The deck closes the top of a pool robot's open hull at Z 214 (X forward from mid-wheelbase, Z up from the floor) and carries a filter basket, a hinged lid and the nose; 30,000 are needed a year. The hull offers screw bosses at X -165, -35 and 95, Y ±133, the basket hangs by a rim spanning X -95 to 121 and Y ±115 with a body 202 x 216 mm, the lid's two 3.7 mm blades turn on 4 mm pins at X -181, Y ±64, Z 249 and must stop at 95 degrees, and the nose sits at Z 188 on screws at X 140, Y ±48 and ±108, where the lid's latch also hooks under an edge at X 145. It bears 50 N of wet debris and part of a 150 N forward pull on the nose, carries a float on two screws at X -134, Y ±35, and must let trapped air out as the hull sinks in chlorinated water and sun.

One ASA moulding can hold basket, hinge and nose in their places, and ASA stands the sun. The plate is 3 mm thick and steps down at the front to the nose's shelf, with six small gussets in the corner.

The basket's opening removes nearly half of the plate, so stiffness comes from its edges. A coaming 9 mm high and about 4 mm thick surrounds the rim, and an 18 mm deep rib runs down each side toward the screws.

Each hinge tower has two cheeks with the lid's blade between them. A bridge at the front catches the blade's tail at 95 degrees, and ribs below lead that load to the cross ribs. The room under the bridge is open below, so the mould's core can form the stop. That leaves a hole through the deck in each tower, which a rubber plug with a 2 mm vent shuts from below.

Three 12 x 5 mm slots straddle the rear cross rib. Each vents both sides of it, where air would otherwise stay trapped.

CAD program (CadQuery, mm):

```python
"""Deck."""

import math
import cadquery as cq

SIDES = (1, -1)  # left, right
DRAFT = 0.8
SCREW_D = 4.2
BOSS_D = 8.6
PILOT_SHARE = 0.79
PIN_SEAT = 3.92
FLOOR_Z = 23
RIM_Z = 214
TUB_DRAFT = 0.6
TUB_FRONT = 123
THROAT_Z = 60
DECK_SCREWS = [(x, side * 133) for x in (-165, -35, 95) for side in SIDES]
NOSE_SCREWS = [(140, side * y) for y in (48, 108) for side in SIDES]
DECK_TOP, SHELF_Z, SHELF_X = RIM_Z + 3, 185, 145
DECK_RIBS = ((-166, 12), (-98, 22))  # place and depth of the cross ribs
AIR_SLOT = (12, 5)
AIR_SLOTS_Y = (-95, 0, 95)
BASKET = [(-88, DECK_TOP), (2, THROAT_Z), (108, THROAT_Z), (114, DECK_TOP)]
BASKET_Y = 108
BASKET_RIM = (BASKET[0][0] - 7, BASKET[3][0] + 7, BASKET_Y + 7, 14)
REAR_FLOAT = (112, 66, 51, 70)
FLOAT_SEAT = 15
REAR_FLOAT_X = -134
HINGE_X = -181
HINGE_Y = 64
HINGE_Z = 249
LID_OPEN = 95
BLADE = [(-5.5, 40), (-4.6, -30), (1, -30), (1.2, -23, 3), (21, -3), (22, 9.6), (45, 9.6), (96, 20), (97, 40)]
TOWER = [(-4.6, -5.2, 4.4), (-4.6, 4.8, 4.4), (22, 8.2, 0), (38, 8.2, 3), (39, -33, 0), (-12, -33, 0), (-11.5, -27, 0), (14, -27, 3), (15, -5.2, 3)]
BRIDGE, BLADE_W = (25, 35), 3.7


def rounded(path, points):
    """A closed outline through the corners (u, v, radius), each rounded by its radius."""
    corners = [cq.Vector(p[0], p[1]) for p in points]
    radii = [p[2] for p in points]
    for k, (a, b, c, r) in enumerate(zip(corners[-1:] + corners[:-1], corners, corners[1:] + corners[:1], radii)):
        u, v = (a - b).normalized(), (c - b).normalized()
        half = u.getAngle(v) / 2
        reach = r / math.tan(half) if r else 0
        start, end = b + u * reach, b + v * reach
        path = path.lineTo(start.x, start.y) if k else path.moveTo(start.x, start.y)
        if r:
            middle = b + (u + v).normalized() * (r / math.sin(half) - r)
            path = path.threePointArc((middle.x, middle.y), (end.x, end.y))
    return path.close()


def both_halves(half):
    """A plan outline from its left half."""
    return half + [(p[0], -p[1], *p[2:]) for p in reversed(half) if p[1]]


def oblong(x0, x1, half, radius, start, end, draft, less=0, y=0):
    """An upright block, made smaller by less, that narrows from start toward end by draft."""
    sections = []
    for by in (less, less + abs(end - start) * math.tan(math.radians(draft))):
        section = cq.Sketch().rect(x1 - x0 - 2 * by, 2 * (half - by))
        if radius:
            section = section.vertices().fillet(radius - less)
        sections.append(section)
    return (
        cq.Workplane("XY", origin=((x0 + x1) / 2, y, start))
        .placeSketch(sections[0], sections[1].moved(cq.Location(cq.Vector(0, 0, end - start))))
        .loft(ruled=True)
    )


def peg(x, y, start, end, d, draft):
    """A round boss or hole, d across at start, that widens toward end by draft."""
    length = abs(end - start)
    return cq.Workplane(obj=cq.Solid.makeCone(
        d / 2, d / 2 + length * math.tan(math.radians(draft)), length,
        cq.Vector(x, y, start), cq.Vector(0, 0, math.copysign(1, end - start)),
    ))


def lean(z):
    """How far the chassis' drafted walls have moved out at height z."""
    return (z - FLOOR_Z) * math.tan(math.radians(TUB_DRAFT))


def at_hinge():
    """The side view's workplane, on the left hinge."""
    return cq.Workplane("XZ", origin=(HINGE_X, HINGE_Y, HINGE_Z))


def under_bridge():
    """The room in the left hinge tower into which the lid's tail swings; its roof is the stop. It is open below, for the mould's core."""
    cos, sin = math.cos(math.radians(LID_OPEN)), math.sin(math.radians(LID_OPEN))
    tip, heel = ((p[0] * cos - p[1] * sin, p[0] * sin + p[1] * cos) for p in BLADE[2:4])
    roof_at = lambda x: tip[1] + (x - tip[0]) * (tip[1] - heel[1]) / (tip[0] - heel[0])
    near, far = BRIDGE
    room = (
        at_hinge()
        .polyline([(near - 3, -51), (far + 0.6, -51), (far, roof_at(far)), (near, roof_at(near))])
        .close()
        .extrude(10, both=True)
    )
    return room.intersect(oblong(-170, -130, BLADE_W / 2 + 0.8, 0, HINGE_Z + 6, RIM_Z - 17, -0.55, y=HINGE_Y))


def hinge_tower():
    """Two cheeks, open to the rear and bridged at the front."""
    return (
        rounded(at_hinge(), TOWER)
        .extrude(10, both=True)
        .intersect(oblong(-200, -130, BLADE_W / 2 + 4.1, 0, HINGE_Z + 9, RIM_Z, -0.55, y=HINGE_Y))
        .cut(oblong(-200, HINGE_X + BRIDGE[0], BLADE_W / 2 + 0.6, 0, DECK_TOP, HINGE_Z + 10, -0.55, y=HINGE_Y))
    )


def deck_step(less=0):
    """The deck's front, which steps down to the shelf that carries the nose."""
    front = TUB_FRONT + lean(RIM_Z) + 1
    return [(-215, DECK_TOP - less), (front + 3 - less, DECK_TOP - less), (front + 3.5 - less, SHELF_Z + 3 - less), (170, SHELF_Z + 3 - less), (170, 150), (-215, 150)]


# Closes the chassis, and carries basket, hinge and nose
plan = [(-203, 0, 0), (-203, 124, 6), (-190, 131, 6), (-178, 131, 3), (-171, 137.5, 3), (101, 137.5, 3), (108, 131, 3), (118, 131, 3), (124, 120, 2), (SHELF_X, 120, 4), (SHELF_X, 0, 0)]
deck = (
    rounded(cq.Workplane("XY", origin=(0, 0, SHELF_Z)), both_halves(plan))
    .extrude(DECK_TOP + 1 - SHELF_Z)
    .intersect(cq.Workplane("XZ").polyline(deck_step()).close().extrude(150, both=True))
    .cut(cq.Workplane("XZ").polyline(deck_step(3)).close().extrude(160, both=True))
)
gusset = (
    cq.Workplane("XZ")
    .polyline([(128, SHELF_Z + 1), (SHELF_X - 2, SHELF_Z + 1), (130.5, 208), (128, 208)])
    .close()
    .extrude(3, both=True)
    .intersect(oblong(120, 150, 1.1, 0, SHELF_Z, 209, 0.6))
)
for y in (-98, -60, -36, 36, 60, 98):
    deck = deck.union(gusset.translate((0, y, 0)))

# A coaming round the basket's rim stiffens the deck against the pull on the nose
coaming = oblong(*BASKET_RIM, DECK_TOP - 1, DECK_TOP + 9, 1, less=-5.4).cut(
    oblong(*BASKET_RIM, DECK_TOP - 2, DECK_TOP + 10, -1, less=-1)
)
opening = (
    cq.Workplane("XY", origin=((BASKET[0][0] + BASKET[3][0]) / 2, 0, RIM_Z - 1))
    .rect(BASKET[3][0] - BASKET[0][0] + 1.2, 2 * (BASKET_Y + 0.6))
    .extrude(DECK_TOP - RIM_Z + 2)
    .edges("|Z")
    .fillet(8)
)
deck = deck.union(coaming).cut(opening)

# Towers for the lid's hinge; ribs lead the stop's load to the chassis' rear wall and to the coaming
deck = deck.union(hinge_tower().mirror("XZ", union=True))
for x, deep in DECK_RIBS:
    deck = deck.union(oblong(x - 1.3, x + 1.3, 124, 0, RIM_Z + 1, RIM_Z - deep, 0.8))
for y in (HINGE_Y - 4.8, HINGE_Y + 4.8):
    deck = deck.union(oblong(-196, -98, 1.4, 0, RIM_Z + 1, RIM_Z - 16, 0.8, y=y).mirror("XZ", union=True))

# A rib down each side carries the full basket to the screws
deck = deck.union(oblong(-170, 98, 1.3, 0, RIM_Z + 1, RIM_Z - 18, 0.8, y=121).mirror("XZ", union=True))
deck = deck.cut(under_bridge().mirror("XZ", union=True))

# Each air slot bridges the rear cross rib and opens behind the float: it vents one cell between the ribs, and the hull round them
(slot_x, _), (length, width) = DECK_RIBS[0], AIR_SLOT
for y in AIR_SLOTS_Y:
    deck = deck.cut(oblong(slot_x - length / 2, slot_x + length / 2, width / 2, 2, RIM_Z, DECK_TOP + 1, -1, y=y))
deck = deck.cut(cq.Workplane("XZ", origin=(HINGE_X, 0, HINGE_Z)).circle(PIN_SEAT / 2).extrude(85, both=True))

# Two screw bosses that stand in the rear float, and the cored holes in which the screws form their thread
for side in SIDES:
    y = side * REAR_FLOAT[3] / 2
    deck = deck.union(peg(REAR_FLOAT_X, y, DECK_TOP + FLOAT_SEAT, DECK_TOP - 2, BOSS_D, DRAFT))
    deck = deck.cut(peg(REAR_FLOAT_X, y, DECK_TOP + FLOAT_SEAT, DECK_TOP - 1, round(PILOT_SHARE * SCREW_D, 1), -0.55))

deck = deck.cut(
    cq.Workplane("XY", origin=(0, 0, 180))
    .pushPoints(DECK_SCREWS + NOSE_SCREWS)
    .circle((SCREW_D + 0.6) / 2)
    .extrude(40)
)

result = deck
```
